- The fixed toothed member along which a motor-driven carriage pulls itself across a gantry.
- Datum: the middle of the gantry beam, on the centre line of a T-slot in its top face. The beam is 1,596 mm long and the slot 8.2 mm wide.
- Pinion: module 1, 24 teeth, 20°, axis upright and 20.5 mm behind the slot's centre line. Its teeth lie 1.5 to 18.5 mm above the beam. It travels 706 mm each way and is sprung into mesh with 115 N.
- Thrust: 190 N lasting, 235 N peak.
- A sheet guard passes over, 20.2 mm above the beam; nothing may reach it.
- Grit and water mist, no cover.
- 60 a year.

The pinion's pitch radius is 12 mm, so the rack's pitch line must lie 8.5 mm behind the slot's centre line. A 19.05 mm square bar centred on the slot does that: its face is 9.5 mm out, and the teeth's pitch line is 1 mm inside it. The same height covers the pinion's whole face and leaves 1.15 mm under the guard.

C45 bright bar is sawn to 1,592 mm, 4 mm shorter than the beam, then drilled, toothed, blackened and oiled. Blackening alone hardly keeps rust off in water mist, so the thin film of oil must be renewed whenever the rack looks dry. The teeth face the pinion sideways, so loose grit falls down their flanks, but it lands on the beam at their feet, and the oil holds some on the flanks, where it wears rack and pinion. The pinion runs only 1.5 mm above the beam, which must be brushed clean before grit lies that deep. The teeth must be brushed out with it, and always before fresh oil goes on.

Ten M5 screws at 160 mm pitch go down through the bar into the slot. They are countersunk, since any raised head would catch the guard. The 11.2 mm countersink leaves 1.7 mm to the tooth roots.

CAD program (CadQuery, mm):

```python
"""X rack."""

import math
import cadquery as cq

CLEAR = {2: 2.3, 3: 3.4, 4: 4.5, 5: 5.5, 6: 6.6, 8: 9}  # clearance holes
WIDTH = 1540
BLOCK_H = 28
MODULE = 1
PRESSURE = 20
RACK_BAR, RACK_SCREWS, RACK_SINK, RACK_SHORT = 19.05, 10, 11.2, 4
BEAM_L = WIDTH + 2 * BLOCK_H


def row(count, pitch):
    return [(k - (count - 1) / 2) * pitch for k in range(count)]


def rack_gaps(length):
    return row(2 * int((length / 2 - 2 * MODULE) / (math.pi * MODULE)) + 1, math.pi * MODULE)


def rack_holes(length):
    return row(RACK_SCREWS, round(length / RACK_SCREWS, -1))


length = BEAM_L - RACK_SHORT

slope, tip = math.tan(math.radians(PRESSURE)), -RACK_BAR / 2
mouth, floor = math.pi * MODULE / 4 + MODULE * slope, math.pi * MODULE / 4 - 1.25 * MODULE * slope
teeth = [(x + a, tip + b) for x in rack_gaps(length) for a, b in ((-mouth, 0), (-floor, 2.25 * MODULE), (floor, 2.25 * MODULE), (mouth, 0))]

result = (
    cq.Workplane("XY")
    .polyline([(-length / 2, tip), *teeth, (length / 2, tip), (length / 2, -tip), (-length / 2, -tip)])
    .close()
    .extrude(RACK_BAR)
    .faces(">Z")
    .workplane(origin=(0, 0, RACK_BAR))
    .pushPoints([(x, 0) for x in rack_holes(length)])
    .cskHole(CLEAR[5], RACK_SINK, 90)
)
```
